In a hand-held pipette this part carries the plunger's push from the volume screw to the piston, and turns the counter's first ring while sliding through it. Heights are from the piston's flat shoulder at rest at full volume: below it the piston is 9.2 mm across, above it stands a neck 6 mm across and 2.8 mm long; a guide bore narrows to 8.3 mm at 22.4 mm, the ring has an 8.2 mm bore with two opposite keys, 1.6 mm wide and 6.8 mm apart, from 22.8 to 30.5 mm, a plate with an 8.4 mm hole follows up to 32.6 mm, and the screw's 6.6 mm shoulder is at 50.5 mm, with an end 4.5 mm across and 8 mm long below it, on which a knurl stands 0.1 mm higher a side. It is put in from below, runs dry, moves 17 mm down and 0.5 mm up, carries 11 N and 30 N mm, and is needed 100,000 times a year.

The spindle slides and turns dry in plastic bores, so I mould it in acetal. The barrel is 8 mm across and 50.5 mm long, and must be parallel to run in an 8.3 mm guide. Drawn along its axis with 0.6° of draft it would change by 1.06 mm in diameter, so the tool is split lengthwise.

Two keyways, 1.8 mm wide and 0.7 mm deep, open along the tool's pull and need no slides. They start 21 mm up, which still leaves 1.3 mm below the ring's keys at the top of the travel. They run out at the upper end, which enters the ring first, and flare there to find the keys.

The upper bore is 4.44 mm, so the screw's knurl grips when pressed in. A socket 6.2 mm wide and 3 mm deep centres the piston's neck, and the rim round it pushes on the shoulder. Between them the bore is cored out to keep the walls at 1.6 to 2 mm, less the keyways.

The model, in build123d:

```python
"""Spindle. Turns the units ring and pushes the piston. The return spring keeps it against the screw's shoulder."""

from math import radians, tan
from build123d import *

DRAFT = 0.6
LEAN = tan(radians(DRAFT))
PLAY = 0.2
OVERRUN = 0.5  # past each end of the range; over half a turn, so the threads may start at any angle
STOP_Z = 87
SPINDLE_Z, BARREL_D, BARREL_BORE = 29, 8, 4.8
KNURL_D = 4.5
KNURL_L = 8
KNURL_PRESS = 0.06
SHOULDER_H = 2
KEY_W = 1.6
KEY_DEEP = 0.7
KEYWAY_Z = 50
KEY_FLARE = 0.8
NUT_H = 5
EDGE_BREAK = 0.3
NUT_Z = STOP_Z - NUT_H
SCREW_Z = NUT_Z - OVERRUN - SHOULDER_H
LEAD_IN = 0.8
PISTON_NECK_D = 6
PISTON_NECK_L = 2.8


def outline(*points, plane=Plane.XZ):
    """A closed outline, by default in the XZ plane, which holds the spindle's axis."""
    with BuildSketch(plane) as sketch:
        with BuildLine():
            Polyline(*points, close=True)
        make_face()
    return sketch.sketch


r, top, seat = BARREL_D / 2, SCREW_Z - SPINDLE_Z, (KNURL_D - KNURL_PRESS) / 2
socket, deep, seat_z = (PISTON_NECK_D + PLAY) / 2, PISTON_NECK_L + PLAY, top - KNURL_L - 2 * PLAY
half, start, flare = (KEY_W + PLAY) / 2, KEYWAY_Z - SPINDLE_Z, top - 2 * KEY_FLARE
with BuildPart() as spindle:
    revolve(outline((socket + EDGE_BREAK, 0), (r, 0), (r, flare), (r - LEAD_IN / 2, top), (seat, top), (seat, seat_z),
                    (BARREL_BORE / 2 - (seat_z - deep) * LEAN, seat_z), (BARREL_BORE / 2, deep), (socket, deep), (socket, LEAD_IN)))
    # Two keyways, flared where the ring's keys come in
    keyway = outline((half, start), (half, flare), (half + KEY_FLARE, top), (-half - KEY_FLARE, top), (-half, flare), (-half, start),
                     plane=Plane.XZ.offset(r))
    cut = extrude(keyway, KEY_DEEP, both=True, mode=Mode.SUBTRACT)
    mirror(cut, Plane.XZ, mode=Mode.SUBTRACT)

result = spindle.part
```
